A UAV's main gear is a springy bow, and two braces stop its legs from spreading too far in a hard landing. This part anchors the braces' inner ends under the fuselage. Datum: middle of the bow's flat underside; x across, y aft, z up.
- The bow is 76 mm wide along y. Two M6 bolts at x ±85, y -25 clamp this part to its underside. Two more at y +25 carry washers and need to stay clear.
- Braces pivot on M5 bolts along y, at x ±41, z -132.6, and lie against a face at y 0.
- Each brace pulls outward, nearly level, with an estimated 3.7 kN in a hard landing. Both may pull at once, or only one.
- Stones and wet grass.
- 60 a year.

Bolts that stand upright and pivots that lie fore and aft call for an angle: a flange under the bow and a web hanging from it. One laser-cut blank with one bend does it. I choose 5052-H32 because 6.35 mm of it takes an inside radius of 10 mm; 6061-T6 would want about twice that, which would run the bend under the bolt heads.

The web's rear face is at y 0, where the braces lie. It is 78 mm wide just above the ears and flares to 200 mm at the bend, so a pull from one side spreads towards both bolts. The ears widen to 102 mm, which leaves 7.4 mm outside each 5.2 mm hole. A brace's bolt bears there with 3,700 / (5 × 6.35) = 117 MPa. Its pull is offset about 5 mm from the web's middle and bends the ear, so I want a pull test. Black anodising protects it.

One brace pulling alone sets the sheet's thickness. That pull tips the part sideways and loads one bolt with 3.7 × 132.6 / 170 = 2.9 kN. From the edge of the bolt's head to the web's middle is 16.8 mm, so about 50 mm of flange bends at 2,900 × 16.8 / (50 × 6.35² / 6) = 145 MPa, and 5052-H32 yields at 193. A sheet of 4.76 mm would reach about 270 MPa and stay bent. The bend clears the bolt heads by 3.6 mm. The two flange holes are drilled after bending, as they lie close to the bend. I ask the landing gear's designer for M6 × 70 bolts in them, as M6 × 65 would leave only 6.6 mm of thread in the longerons; the two bolts with washers stay at 65.

CAD program (OpenSCAD, mm):

```openscad
// Gear keel. Drawn where it stands in the aircraft: y from the nose tip, z from the runway.
// The brief's datum is at (0, 1280, 441.57) here; the axes point the same way.

$fn = 96;
eps = 0.1;

SIDES = [1, -1];  // left, right
CLEAR_M6 = 6.6;
CLOSE_M5 = 5.2;
BAR = 12.7;
BAR_X = 85;
BAR_Z = 500;
DOUBLER_H = 19.05;
GEAR_SLEEVE = 23.5;
BAR_LOW = BAR_Z - BAR / 2;
BOW_Y = 1280;
BOW_T = 9.53;
BOW_TOP = BAR_LOW - DOUBLER_H - GEAR_SLEEVE;
BOW_W = 76;
BOW_BOLTS_Y = [-25, 25];
KEEL_T = 6.35;  // thick enough for one brace pulling alone
KEEL_R = 10;
KEEL_W = 200;
KEEL_FOOT = [70, 298];
KEEL_Y = 1280;
KEEL_PIN = [41, 309];
KEEL_EAR = [102, 22];  // across both ears, and their height

KEEL_TOP = BOW_TOP - BOW_T;
KEEL_FRONT = BOW_Y - BOW_W / 2;

function unit(v) = v / norm(v);

// The arc of radius r that rounds corner p, on the way from a to b.
function fillet(a, p, b, r) =
    let (
        u = unit(a - p),
        v = unit(b - p),
        half = acos(u * v) / 2,
        c = p + unit(u + v) * r / sin(half),
        start = p + u * r / tan(half) - c,
        from = atan2(start.y, start.x),
        turn = (u.x * v.y - u.y * v.x < 0 ? 1 : -1) * (180 - 2 * half),
        n = $fn / 4
    )
    [for (i = [0:n]) c + r * [cos(from + turn * i / n), sin(from + turn * i / n)]];

// Its outline from the front, open past the top of the bend.
module keel_web() {
    top = KEEL_TOP - KEEL_R - KEEL_T;
    ear = KEEL_FOOT[1] + KEEL_EAR[1];
    left = [
        [KEEL_EAR[0] / 2, KEEL_FOOT[1]],
        [KEEL_EAR[0] / 2, ear],
        [KEEL_FOOT[0] / 2, ear],
        [KEEL_W / 2 - 20, top - 18],
        [KEEL_W / 2, top - 10],
        [KEEL_W / 2, KEEL_TOP + eps]
    ];
    outline = concat(left, [for (i = [len(left) - 1:-1:0]) [-left[i].x, left[i].y]]);
    n = len(outline);
    difference() {
        polygon([
            for (i = [0:n - 1])
                each outline[i].y < ear + 1
                    ? fillet(outline[(i + n - 1) % n], outline[i], outline[(i + 1) % n], 6)
                    : [outline[i]]
        ]);
        for (s = SIDES)
            translate([s * KEEL_PIN[0], KEEL_PIN[1]])
                circle(d = CLOSE_M5);
    }
}

// Its outline from above, open past the back.
// Its holes are drilled after bending, as they lie close to the bend.
module keel_flange() {
    difference() {
        hull() {
            for (s = SIDES)
                translate([s * (KEEL_W / 2 - 6), KEEL_FRONT + 6])
                    circle(6);
            translate([-KEEL_W / 2, KEEL_FRONT + 6])
                square([KEEL_W, KEEL_Y + eps - KEEL_FRONT - 6]);
        }
        for (s = SIDES)
            translate([s * BAR_X, BOW_Y + BOW_BOLTS_Y[0]])
                circle(d = CLEAR_M6);
    }
}

// The bent plate from the side, y across and z up.
module keel_section() {
    front = KEEL_FRONT - eps;
    foot = KEEL_FOOT[1] - eps;
    inner_y = KEEL_Y - KEEL_T;
    inner_z = KEEL_TOP - KEEL_T;
    polygon([
        [KEEL_Y, foot],
        each fillet([KEEL_Y, foot], [KEEL_Y, KEEL_TOP], [front, KEEL_TOP], KEEL_R + KEEL_T),
        [front, KEEL_TOP],
        [front, inner_z],
        each fillet([front, inner_z], [inner_y, inner_z], [inner_y, foot], KEEL_R),
        [inner_y, foot]
    ]);
}

module keel() {
    intersection() {
        rotate([90, 0, 90])
            linear_extrude(KEEL_W + 2 * eps, center = true)
                keel_section();
        translate([0, KEEL_Y + eps, 0])
            rotate([90, 0, 0])
                linear_extrude(KEEL_Y - KEEL_FRONT + 2 * eps)
                    keel_web();
        translate([0, 0, KEEL_FOOT[1] - eps])
            linear_extrude(KEEL_TOP - KEEL_FOOT[1] + 2 * eps)
                keel_flange();
    }
}

keel();
```
